The camera of a small quadcopter tilts from level to straight down under the nose. This piece carries it. Datum: the tilt axis, with x to the aircraft's left, y to the rear and z up.

- Nose: flat underside at z 8.7, with 1.15 mm pilot holes at (±15.5, 15.2). A window for the leads, 3.6 x 6.5 mm, is centred at (-15.5, 9.5). In the middle is a well for the head, 25.2 mm wide, which ends at y 12.5. The belly comes down at y 18.
- Camera head: 23.8 mm wide, with 10 mm collars out to x ±12.2. Its 6 mm trunnions reach x 15.5 and -13.6. The top front corner swings at about 18 mm radius.
- Left side: a rubber friction ring at x 17.4 to 18.4 needs a 6.2 mm bore. A lug on the trunnion must be stopped when the camera looks down. With the camera level it lies at x 13.7 to 15.5 and y 0 to 1.8, and reaches down to z -4.4.
- Right side: six wires leave the hollow trunnion and go up, with 5 x 2.8 mm plugs at their ends.
- Two caps close the bearings from the front, at y = 0. Each has a 1.4 mm screw at z 5.1 and a 1.45 mm peg at z -6.6.

The ring slips at 13 N mm. 100,000 a year.

The head has a trunnion on each side, so it can't be threaded into closed bearings. I split both bearings upright through the axis. This piece holds the rear halves, the head goes in from the front with its wires attached, and the caps close over it.

Each bearing is a drum of 8.6 mm radius with a 6.2 mm bore. The same bore carries the trunnions and squeezes the friction ring. Between the drums everything is open as far as y 12.5, so the head can swing.

A plate about 1.3 mm thick lies under the nose and takes the two screws. Two webs go down from it to each drum, 1.2 mm thick there and about 1 mm at the rear. The 3.8 mm gap between the webs lets the leads and their plugs up to the window, through an opening in the back of the right drum. The roof of the left drum's hollow stops the lug.

It is moulded in ABS and drawn along y, so both half bores need no side core. A slide forms the plate's top face and its holes.

CAD program (FreeCAD, mm):

```python
"""Camera bracket. About the tilt axis: the rear halves of both drums, their outer discs, and the plate that goes under the nose, with two webs down to each drum.
DECK, WELL_REAR, BRACKET_REAR, BRACKET_SCREW_Y and CAMERA_LEAD_Y are places in the aircraft, where the tilt axis lies at TILT_Y and TILT_Z."""

import math
import FreeCAD as App
import Part
from FreeCAD import Vector

THIN = 1.0
DRAFT = 1.0
DECK = 32.2
SMALL = 1.4
PILOT = 0.8
PILOT_DEPTH = 4.5
WELL_REAR = -45
TILT_Y = -57.5
TILT_Z = 23.5
TRUNNION_D = 6
DRUM_R, DRUM_IN, DRUM_OUT, DRUM_RING, DRUM_CAP, DRUM_SCREW_Z, DRUM_PEG_Z = 8.6, 12.3, 18.7, (7.4, 19.9), (5, 21.2), 5.1, -6.6
DRUM_X = (DRUM_IN + DRUM_OUT) / 2
WEB_REAR, WEB_LOW = 13.9, -3.6  # the lower corner of the webs behind each drum
BRACKET_T, BRACKET_REAR, BRACKET_SCREW_Y, WEB_GAP = 1.3, -39.9, -42.3, 3.8
CAMERA_LEAD_Y, CAMERA_LEAD_WAY = -48, (3.6, 6.5)  # the windows for the camera's leads pass a JST SH plug, 5 x 2.8


def tan(angle):
    return math.tan(math.radians(angle))


def rod(d, start, end, draft=0):
    """A round boss or core pin that is d across at start and narrows toward end."""
    start = Vector(*start)
    way = Vector(*end) - start
    if draft:
        return Part.makeCone(d / 2, d / 2 - way.Length * tan(draft), way.Length, start, way)
    return Part.makeCylinder(d / 2, way.Length, start, way)


def oblong(x0, x1, z0, z1, y):
    return Part.makePolygon([Vector(x0, y, z0), Vector(x1, y, z0), Vector(x1, y, z1), Vector(x0, y, z1), Vector(x0, y, z0)])


def rib(x0, x1, z0, z1, y0, y1, draft=DRAFT):
    """A rib, pad or pocket that has its full size at y0 and narrows toward y1."""
    less = abs(y1 - y0) * tan(draft)
    return Part.makeLoft([oblong(x0, x1, z0, z1, y0), oblong(x0 + less, x1 - less, z0 + less, z1 - less, y1)], True, True)


def across(points, x0, x1):
    """A side profile (y, z) run from x0 to x1."""
    profile = Part.makePolygon([Vector(x0, y, z) for y, z in points + points[:1]])
    return Part.Face(profile).extrude(Vector(x1 - x0, 0, 0))


def camera_lead_window(y, z0, z1):
    wide, long = CAMERA_LEAD_WAY
    window = Part.makeBox(wide, long, abs(z1 - z0), Vector(-DRUM_X - wide / 2, y - long / 2, min(z0, z1)))
    return window.makeFillet(0.5, [e for e in window.Edges if e.BoundBox.ZLength > 1])


def drum_pocket(x):
    """The hollow of a half drum, open at the split."""
    wide = DRUM_OUT - DRUM_IN - 2.4
    pocket = rib(x - wide / 2, x + wide / 2, -4.6, 1.9, 0, DRUM_R)
    return pocket.common(rod(2 * (DRUM_R - 1.2), (x - 4, 0, 0), (x + 4, 0, 0)))


def bracket_gap():
    """The room between the drums, in which the head swings."""
    return rib(-DRUM_IN, DRUM_IN, -12, 12, WELL_REAR - TILT_Y, -12, -0.6)


def web_gap(x, start, low):
    """The room between a drum's two webs, open to the rear."""
    return rib(x - WEB_GAP / 2, x + WEB_GAP / 2, low, 12, start, BRACKET_REAR - TILT_Y + 1, -0.6)


def drum_outlet():
    """Opens the back of the right drum, under the plate, for the leads and their plugs."""
    under = DECK - TILT_Z - BRACKET_T - 0.12
    return rib(-DRUM_X - WEB_GAP / 2 + 0.05, -DRUM_X + WEB_GAP / 2 - 0.05, -4.7, under - 0.1, PILOT_DEPTH + THIN, DRUM_R + 0.5, -0.6)


def bracket_holes():
    top = DECK - TILT_Z
    under = top - BRACKET_T - 0.3
    y = BRACKET_SCREW_Y - TILT_Y
    return [*(rod(SMALL + 0.2, (x, y, top), (x, y, under)) for x in (DRUM_X, -DRUM_X)), camera_lead_window(CAMERA_LEAD_Y - TILT_Y, top, under)]


top, rear = DECK - TILT_Z, BRACKET_REAR - TILT_Y

bracket = rod(2 * DRUM_R, (-DRUM_OUT, 0, 0), (DRUM_OUT, 0, 0))
bracket = bracket.common(Part.makeBox(40, 10, 20, Vector(-20, 0, -10)))
plate = across([(0, top), (0, top - BRACKET_T - 0.2), (rear, top - BRACKET_T), (rear, top)], -DRUM_OUT, DRUM_OUT)
bracket = bracket.fuse(plate).removeSplitter()

webs = across([(2, WEB_LOW - 0.3), (WEB_REAR, WEB_LOW), (rear, top - BRACKET_T - 2), (rear, top), (2, top)], -DRUM_OUT, DRUM_OUT)
for x in (DRUM_X, -DRUM_X):
    webs = webs.cut(web_gap(x, 1, -12))
webs = webs.cut(rib(-DRUM_IN, DRUM_IN, -12, 12, WELL_REAR - TILT_Y, rear + 1, -0.6))
bracket = bracket.fuse(webs).removeSplitter()
bracket = bracket.common(rib(-DRUM_OUT, DRUM_OUT, -12, 12, 0, rear, 0.6)).removeSplitter()

(ring, step), (cap, end) = DRUM_RING, DRUM_CAP
for side in (1, -1):
    points = [Vector(side * x, y, 0) for x, y in ((end + 0.15, 0), (DRUM_OUT - 0.3, 0), (DRUM_OUT - 0.3, ring), (step - 0.5, ring), (step, cap + 0.2), (end - 0.2, cap))]
    chord = points[0] - points[-1]
    bulge = Vector(-chord.y, chord.x, 0) * (side * 0.09 / chord.Length)
    arc = Part.Arc(points[-1], (points[0] + points[-1]) * 0.5 + bulge, points[0]).toShape()
    profile = Part.Face(Part.Wire(Part.makePolygon(points).Edges + [arc]))
    disc = profile.revolve(Vector(0, 0, 0), Vector(1, 0, 0), 360)
    disc = disc.cut(rib(-DRUM_OUT, DRUM_OUT, -12, 12, 0, -10, -0.7))
    bracket = bracket.fuse(disc).removeSplitter()

for hollow in (bracket_gap(), drum_pocket(DRUM_X), drum_pocket(-DRUM_X)):
    bracket = bracket.cut(hollow)
bracket = bracket.cut(rod(TRUNNION_D + 0.2, (-DRUM_X, 0, 0), (DRUM_OUT, 0, 0)))  # carries both trunnions, and in the left drum the clutch's O-ring
bracket = bracket.cut(drum_outlet())
for x in (DRUM_X, -DRUM_X):
    for d, z, deep in ((PILOT * SMALL + 0.03, DRUM_SCREW_Z, PILOT_DEPTH), (1.6, DRUM_PEG_Z, 2)):
        bracket = bracket.cut(rod(d, (x, 0, z), (x, deep, z), 0.5))
for hole in bracket_holes():
    bracket = bracket.cut(hole)

result = bracket.removeSplitter()
Part.show(result)
```
